We need an arm that carries a robot thumb in front of the palm and ends its four cord conduits. Coordinates are from the middle of the wrist axle: x to the thumb side, z to the fingers, palm face at y = −14.

- **Swivel axis:** through (11, −31, 3), along (0.34, −0.13, −0.93). Two 6 × 10 × 3 bearings have their outer faces 11 mm either side of that point. The thumb points along (0.44, −0.85, 0.28) and swings 45° each way. Its block turns between the bearings, and is 10 mm across and 14.2 mm long there.
- **Fixing points on the palm, M2 (x, z):** (−6.6, 9.9) and (−0.5, 4.6).
- **Conduits, 2 mm outside, 1 mm bore:** they leave the wrist at y = −3.1, x = −7.1, 9.4, 7.1 and 4.8. Their cords emerge at (−8.5, −27.5, 5.5), (3.5, −25, 16.6), (8.2, −24.8, 6.4) and (5.7, −26.5, 5.1).

Each conduit pushes with up to 76 N. The bending wrist needs the space behind a line from y = −18, z = −1 to y = −27, z = −22. Twenty a year.

Four conduit ways run through this piece, and the swivel axis is oblique to the palm. A filament print would have only the small foot to stand on and would trap supports in the ways. Powder-printed PA12 avoids both.

A 4 mm foot lies on the palm, with a thicker pad at the root of the arm. The arm is 14 mm wide and curves round behind the swivel.

Each bearing sits in a cradle of 6.8 mm radius, which leaves about 1.8 mm of wall. The cradles are open over 120° toward the thumb, so the thumb's block goes in from the front and the bearings are pressed in from the ends. The seats are reamed.

The conduit ways are 2.3 mm wide and stop at a shoulder with a 1 mm hole for the cord. At stall the shoulder bears 76/2.36 = 32 MPa, within what this nylon carries. The back is cut away along the wrist's line.

Next to the palm, the way from x = 7.1 has only the foot round it. An edge at x = 9 would leave 0.2 mm beside the way, which will not print soundly, and a corner at z = 8.5 only 0.8 mm above it. The foot's corner is therefore at x = 10, z = 9, which leaves over 1 mm both beside and above.

CAD program (CadQuery, mm):

```python
"""Thumb bracket."""

import math
import cadquery as cq

SIDES = (1, -1)  # thumb side and little-finger side, or back and front
FAR = 200  # beyond any piece
LEAD_IN = 0.3
TIGHT = 0.05
LIP = 0.6
M2_CLEAR = 2.2
M2_SINK = 4.2
TUBE_HOLE = 2.3
TUBE_STOP, TUBE_MOUTH = 1.2, 1  # the shoulder that a tube's whole end face bears on, and the cord's hole in it
SPLAY_BEARING_OUTSIDE, SPLAY_BEARING_WIDE = 10, 3  # MR106ZZ
PALM_Y = 14
BRACKET_SCREWS = [(-6.6, 9.9), (-0.5, 4.6)]
BRACKET_FOOT = [(-13.5, 2), (10, 2), (10, 9), (-1, 9.5), (-3, 15), (-6.5, 15), (-11, 13)]  # its corner at (10, 9) keeps over 1 mm round a conduit's way
BRACKET_FOOT_T = 4
SEAT_OPEN = 120
SPLAY_Y = 11
CRADLE_R = 6.8
BLOCK_R = 5
THUMB_AT, THUMB_LEAN, THUMB_TURN = (11, -31, 3), (-8, -20), -28
X, Y, Z = cq.Vector(1, 0, 0), cq.Vector(0, 1, 0), cq.Vector(0, 0, 1)


def turn(axis, angle):
    return cq.Location(cq.Vector(0, 0, 0), axis, angle)


THUMB_SEAT = (
    cq.Location(cq.Vector(*THUMB_AT))
    * turn(X, THUMB_LEAN[0])
    * turn(Y, THUMB_LEAN[1])
    * turn(X, 90)
    * turn(Z, 180)
    * turn(Y, THUMB_TURN)
)


def spot(frame, *point):
    return cq.Vector(*(frame * cq.Location(cq.Vector(*point))).toTuple()[0])


def peg(a, b, d):
    run = b - a
    return cq.Solid.makeCylinder(d / 2, run.Length, a, run)


def bent(*points, most=25):
    """A tube's or wire's line through corners, each rounded as widely as its two legs allow."""
    legs = [b - a for a, b in zip(points, points[1:])]
    slopes = [0, *(math.tan(a.getAngle(b) / 2) for a, b in zip(legs, legs[1:])), 0]
    room = [(leg.Length - 0.2) / (a + b) for leg, a, b in zip(legs, slopes, slopes[1:])]
    edges, last = [], points[0]
    for k, corner in enumerate(points[1:-1]):
        reach = min(room[k], room[k + 1], most) * slopes[k + 1]
        start, end = corner - legs[k].normalized() * reach, corner + legs[k + 1].normalized() * reach
        edges += [cq.Edge.makeLine(last, start), cq.Edge.makeTangentArc(start, legs[k], end)]
        last = end
    return cq.Wire.assembleEdges([*edges, cq.Edge.makeLine(last, points[-1])])


def stopped_channel(body, points):
    """A tube's way, which stops on a shoulder, and the cord's hole through the shoulder."""
    *rest, end = points
    onward = (end - rest[-1]).normalized()
    stop = end - onward * (2 * TUBE_STOP)
    tube = cq.Workplane("XY", origin=points[0].toTuple()).circle(TUBE_HOLE / 2).sweep(bent(*rest, stop))
    return body.cut(tube).cut(peg(stop - onward * 0.5, end, TUBE_MOUTH))


CRADLE_IN, CRADLE_FOOT = SPLAY_Y - SPLAY_BEARING_WIDE - LIP, CRADLE_R + 0.2


def cradles(body, root):
    """Two seats for a block's bearings, open toward the digit."""
    half = math.radians(SEAT_OPEN / 2)
    across, up = 30 * math.sin(half), 30 * math.cos(half)
    lug = (
        cq.Sketch()
        .circle(CRADLE_R)
        .polygon([(-CRADLE_R, 0), (-CRADLE_FOOT, root), (CRADLE_FOOT, root), (CRADLE_R, 0), (-CRADLE_R, 0)])
        .polygon([(0, 0), (across, up), (-across, up), (0, 0)], mode="s")
        .clean()
    )
    for side in SIDES:
        top = max(side * CRADLE_IN, side * SPLAY_Y)
        body = body.union(
            cq.Workplane("XZ", origin=(0, top, 0)).placeSketch(lug).extrude(SPLAY_Y - CRADLE_IN)
        )
    return body


def cradle_seats():
    """The room for the block and its bearings, turned about the splay axis."""
    rim = SPLAY_BEARING_OUTSIDE / 2
    half = [
        (BLOCK_R + 0.4, CRADLE_IN),
        (rim - 0.6, CRADLE_IN),
        (rim - 0.6, CRADLE_IN + LIP),
        (rim - TIGHT / 2, CRADLE_IN + LIP),
        (rim - TIGHT / 2, SPLAY_Y - LEAD_IN - TIGHT / 2),
        (rim + LEAD_IN, SPLAY_Y),
        (rim + LEAD_IN, 18),
        (0, 18),
    ]
    profile = half + [(r, -y) for r, y in reversed(half)]
    return cq.Workplane("ZY").polyline(profile).close().revolve(360, (0, 0, 0), (0, 1, 0))


LANE_X, LANE_Y = (9.4, 7.1, 4.8), 3.1  # where the tubes pass the wrist's axles
THUMB_GUIDE_Y, THUMB_GUIDE_Z = -16, -5.6
OPPOSE_GUIDE = cq.Vector(-8.5, -27.5, 5.5)


def palm_tubes():
    """The corners of the long tubes from the wrist axle to the thumb bracket."""
    def run(x, y, rise, *points):
        return [cq.Vector(x, y, -4), cq.Vector(x, y, rise), *points]

    return {
        "thumb opposition": run(-LANE_X[1], -LANE_Y, 4.6, OPPOSE_GUIDE),
        "thumb base": run(LANE_X[0], -LANE_Y, 9, spot(THUMB_SEAT, -3.4, THUMB_GUIDE_Y + 0.6, -14), spot(THUMB_SEAT, 0, THUMB_GUIDE_Y, THUMB_GUIDE_Z + 1)),
        "thumb middle": run(LANE_X[1], -LANE_Y, 7, spot(THUMB_SEAT, -1.6, -5, -5.6)),
        "thumb tip": run(LANE_X[2], -LANE_Y, 4.4, spot(THUMB_SEAT, 1.6, -4.4, -5.6)),
    }


def make_thumb_bracket():
    """A curved arm from the heel of the palm round the thumb's block; in the palm's coordinates."""
    end = THUMB_GUIDE_Y - 2.7
    arm = (
        cq.Workplane("YZ", origin=(-CRADLE_FOOT, 0, 0))
        .moveTo(end, -12.4)
        .spline([(-6, -14.5), (5, -12), (SPLAY_Y, -5)], includeCurrent=True)
        .lineTo(CRADLE_IN, -5)
        .lineTo(5, -6.6)
        .lineTo(-5, -6.6)
        .lineTo(-CRADLE_IN, -5)
        .lineTo(-SPLAY_Y, -5)
        .lineTo(-SPLAY_Y, THUMB_GUIDE_Z)
        .lineTo(end, THUMB_GUIDE_Z)
        .close()
        .extrude(2 * CRADLE_FOOT)
        .edges("%BSPLINE")
        .chamfer(1.2)
    )
    arm = cradles(arm, -5.5)

    palm_side = cq.Workplane("XZ", origin=(0, -PALM_Y, 0))
    foot = palm_side.polyline(BRACKET_FOOT).close().extrude(BRACKET_FOOT_T).edges("|Y").fillet(2)
    block = palm_side.polyline([(-4, 2), (8, 2), (8, 9), (-2, 12)]).close().extrude(8).edges("|Y").fillet(1.5)
    guide = peg(cq.Vector(OPPOSE_GUIDE.x + 0.6, -PALM_Y, OPPOSE_GUIDE.z - 0.5), OPPOSE_GUIDE + Y * 0.6, 6)
    bracket = cq.Workplane(obj=arm.val().moved(THUMB_SEAT)).union(foot).union(block).union(guide)

    # clear of the palm, and of the bent wrist
    palm = (
        cq.Workplane("YZ", origin=(-FAR, 0, 0))
        .polyline([(-PALM_Y, 40), (-PALM_Y, 2), (-18, -1), (-27, -22), (20, -22), (20, 40)])
        .close()
        .extrude(2 * FAR)
    )
    bracket = bracket.cut(palm).cut(cq.Workplane(obj=cradle_seats().val().moved(THUMB_SEAT)))

    for points in palm_tubes().values():
        bracket = stopped_channel(bracket, points)

    screws = cq.Workplane("XZ").pushPoints(BRACKET_SCREWS).circle(M2_CLEAR / 2).extrude(FAR)
    heads = (
        cq.Workplane("XZ", origin=(0, -PALM_Y - 2.4, 0))
        .pushPoints(BRACKET_SCREWS)
        .circle(M2_SINK / 2)
        .extrude(FAR)
    )
    return bracket.cut(screws).cut(heads)


result = make_thumb_bracket()
```
